The ram of a 12 tonne shop press pushes up against two parallel beams bolted across its posts, and this is one of them, taking 63 kN at the overload setting. Measured from the beam's centre, M12 bolts with 24 mm washers pass through it 245 mm to either side and 17.5 mm above and below, and draw its inner face onto 20 mm sleeves in the posts, which measure 534 mm over their outer faces. The load enters at mid-span through a 150 mm long thrust plate under both beams and a rib between them, a 200 mm long cap joins them at the top, and the rear beam also carries two 12 mm spring bars on its inner face, 157 mm to either side and 33 mm below centre, each pulled down with up to 517 N. Plan for 8,000 a year and damp garages.

This is a beam in bending with bolted ends, so I use rolled 80 × 45 mm channel in S355, sawn and drilled. Its flat back goes against the sleeves and takes the rib and spring bars, and the flanges point outward, which leaves heads and nuts open to a spanner.

Each end carries 31.5 kN. At the thrust plate's edge, leaving out the cap, the stress is 31,500 N × 170 mm / 26,500 mm³ = 202 MPa, against a yield of 355.

The length is 540 mm, which leaves 18.5 mm of metal beyond the bolt holes and 3 mm beyond each post. The four holes are 13 mm. With rows 35 mm apart, a 24 mm washer would ride on the channel's 8 mm root radius, so a 25 mm spot face at each hole cuts the radius back to the plane of the 6 mm web. The channel is powder coated once the header is welded.

The model, in build123d:

```python
"""Header channel."""

from build123d import *

WIDTH = 534
BEAM_H, BEAM_FLANGE, BEAM_WEB, BEAM_T, BEAM_ROOT = 80, 45, 6, 8, 8  # channel UPN 80
BEAM_SLOPE, TOE_R = 0.08, 4
GAUGE = 22  # from an upright's back to its line of holes
PIN_X = WIDTH / 2 - GAUGE
M12_HOLE = 13
HEADER_L = 540
HEADER_PITCH = 35
HEADER_SPOT = 25  # heads and washers seat clear of the root radius
SIDES = (-1, 1)
HEADER_HOLES = [(s * PIN_X, t * HEADER_PITCH / 2) for s in SIDES for t in SIDES]
CUT = Mode.SUBTRACT
UP = (Align.CENTER, Align.CENTER, Align.MIN)


def rod(d, z0, z1, mode=Mode.ADD):
    with Locations((0, 0, z0)):
        Cylinder(d / 2, z1 - z0, align=UP, mode=mode)


def channel(depth, flange, web, thickness, slope, root):
    """Hot-rolled channel; its back lies on x = 0, and its flanges have their thickness halfway out."""
    inner = depth / 2 - thickness
    with BuildSketch() as section:
        Polygon((0, 0), (web, 0), (web, inner - slope * (flange / 2 - web)), (flange, inner + slope * flange / 2), (flange, depth / 2), (0, depth / 2), align=None)
        for x, radius in ((web, root), (flange, TOE_R)):
            fillet(section.vertices().sort_by_distance((x, inner, 0))[0], radius)
        mirror(about=Plane.XZ)
    return section.sketch


BEAM_SECTION = channel(BEAM_H, BEAM_FLANGE, BEAM_WEB, BEAM_T, BEAM_SLOPE, BEAM_ROOT)


def beam(length, holes):
    with BuildPart() as piece:
        extrude(Plane.YZ * BEAM_SECTION, length / 2, both=True)
        with Locations(*[Location((x, 0, z), (90, 0, 0)) for x, z in holes]):
            Hole(M12_HOLE / 2, 2 * BEAM_WEB)
    return piece.part


with BuildPart() as header:
    add(beam(HEADER_L, HEADER_HOLES))
    with Locations(*[Location((x, BEAM_WEB, z), (-90, 0, 0)) for x, z in HEADER_HOLES]):
        rod(HEADER_SPOT, 0, BEAM_FLANGE, CUT)

result = header.part
```
